Background: a transformer radiator is a bank of 36 upright panels that hangs from valves at one end only. The far panels need a path that brings their weight back to the valve end.

What the part must do:
- Run along one side of the bank, from 850 mm off mid-height at the valve end to 95 mm off mid-height at the free end. Mid-height is midway between the two valves, 200 mm below the middle of the tall panels. The bar is used both above and below mid-height, so it may be pulled or pushed.
- Join every panel it crosses. The panels' folded edges are 12 mm deep, of which 8.4 mm is flat, and repeat every 45 mm in one upright plane, 1,587 mm overall.
- Carry 6.8 kN along its length.
- End level with the first and last folded edges.
- Stay within 40 mm outside the edges' plane.
- Live outdoors.

The works needs 4,000 a year.

The bar rises 755 mm over 1,587 mm, which makes it 1,757 mm long at 25.4°. Flat bar of 25 × 6 in S235 has 150 mm², so 6.8 kN gives 45 MPa.

Where it is pushed, buckling could matter. But it is welded to a panel every 45 / cos 25.4° = 50 mm, a span of only about eight thicknesses. It lies flat on the folded edges and stands out 6 mm.

Both ends are sawn parallel at 25.4° to square, so they stand upright once the bar is in place and finish level with the outer folds. A square cut would leave one corner sticking out past the last panel. The parallel cuts also let the same bar, turned over, serve above and below mid-height and on either side. There are no holes or bends.

The model, in build123d:

```python
"""Diagonal, drawn level along y and centred on the origin.

In place below mid-height, its free end (+y) is raised by DIAGONAL_ANGLE; above, the bar is turned over.
"""

from math import atan2, degrees, hypot, radians, tan
from build123d import *

PITCH = 45
SHORT_PANELS, TALL_PANELS = 2, 34
LIP = 12
STRAP_W, STRAP_T = 25, 6
DIAGONAL_NEAR, DIAGONAL_FAR = 850, 95  # its ends, from mid-height
PANELS = SHORT_PANELS + TALL_PANELS
PANEL_Y = [i * PITCH for i in range(PANELS)]
LONG_STRAP = PANEL_Y[-1] + LIP
DIAGONAL = hypot(LONG_STRAP, DIAGONAL_NEAR - DIAGONAL_FAR)
DIAGONAL_ANGLE = degrees(atan2(DIAGONAL_NEAR - DIAGONAL_FAR, LONG_STRAP))
length = DIAGONAL
mitre = DIAGONAL_ANGLE

x, y, skew = length / 2, STRAP_W / 2, STRAP_W / 2 * tan(radians(mitre))
with BuildPart() as strap:
    with BuildSketch(Plane.YZ):
        Polygon((-x - skew, -y), (x - skew, -y), (x + skew, y), (-x + skew, y), align=None)
    extrude(amount=STRAP_T / 2, both=True)

result = strap.part
```
